Both forks of a small forklift hang on one 24 mm shaft that runs across the front of the carriage and needs a support halfway, where it would otherwise bend too far. The support belongs in a gap 71 mm high between two bars of the carriage's 20 mm steel plate; the shaft's axis lies 15 mm ahead of the plate's front face and 40 mm above the gap's lower edge, and the shaft is pushed in from the left after welding and painting. At full load it pulls here with about 6 kN, forwards and down, and nothing may stand more than 41 mm ahead of the plate's front face, where the pallet comes to rest; 100 carriages are built a year.

The force lies in the plane of an upright plate, so I set a 15 mm S355 plate on edge into the gap. It fills the full 71 mm between the bars and the full depth of the carriage plate, and is welded to both bars. The force then passes into them directly.

The lug reaches 40 mm ahead of the plate, 1 mm short of the pallet. That leaves 13 mm of steel in front of the hole. Beside the hole's countersink the 6 kN press on 24 × 13.5 mm, only 19 MPa.

The hole is 24.25 mm and is drilled in line with the shaft's other supports after welding, because weld shrinkage would shift a finished hole. A 1.5 mm countersink on the left face guides the shaft in. The outline is laser-cut with rounded front corners, and the piece is small enough to be tumbled.

CAD program (FreeCAD, mm):

```python
"""Shaft lug.

x points forwards, y up and z to the right. The carriage plate's front face lies at x = 70,
the gap's lower edge at y = 395 and the lug's left face at z = 0.
"""

import math
import FreeCAD as App
import Part
from FreeCAD import Vector

FORK_T = 30
FORK_FACE = 100
SHAFT_Y = 85
SHAFT_Z = 435
SHAFT_HOLE = 24.25
SHAFT_LEAD = 1.5
PLATE_Y = 50
BAR_T = 15


def outline(*corners):
    """A closed profile through corners (x, y), or (x, y, radius) where they are rounded."""
    runs = []
    for before, corner, after in zip(corners[-1:] + corners[:-1], corners, corners[1:] + corners[:1]):
        point, radius = Vector(*corner[:2]), sum(corner[2:])
        if not radius:
            runs.append([point])
            continue
        back = (Vector(*before[:2]) - point).normalize()
        on = (Vector(*after[:2]) - point).normalize()
        half = back.getAngle(on) / 2
        crown = point + (back + on).normalize() * (radius * (1 / math.sin(half) - 1))
        reach = radius / math.tan(half)
        runs.append([point + back * reach, crown, point + on * reach])
    edges = []
    for run, following in zip(runs, runs[1:] + runs[:1]):
        if len(run) == 3:
            edges.append(Part.Arc(*run).toShape())
        if (following[0] - run[-1]).Length > 1e-6:
            edges.append(Part.LineSegment(run[-1], following[0]).toShape())
    return Part.Face(Part.Wire(edges))


FORK_BACK = FORK_FACE - FORK_T
UPPER_BAR = (345, 395)
TOP_BAR = (466, 482)


def shaft_hole(face):
    """The fork shaft comes in from the left, where its hole is countersunk."""
    hole = Part.makeCylinder(SHAFT_HOLE / 2, BAR_T + 2, Vector(SHAFT_Y, SHAFT_Z, face - 1))
    lead = Part.makeCone(SHAFT_HOLE / 2 + SHAFT_LEAD, SHAFT_HOLE / 2, SHAFT_LEAD, Vector(SHAFT_Y, SHAFT_Z, face))
    return [hole, lead]


lug = outline(
    (PLATE_Y, UPPER_BAR[1]),
    (FORK_BACK + 20, UPPER_BAR[1], 5),
    (110, 420, 15),
    (110, TOP_BAR[0], 20),
    (PLATE_Y, TOP_BAR[0]),
).extrude(Vector(0, 0, BAR_T))
for tool in shaft_hole(0):
    lug = lug.cut(tool)

result = lug
Part.show(result)
```
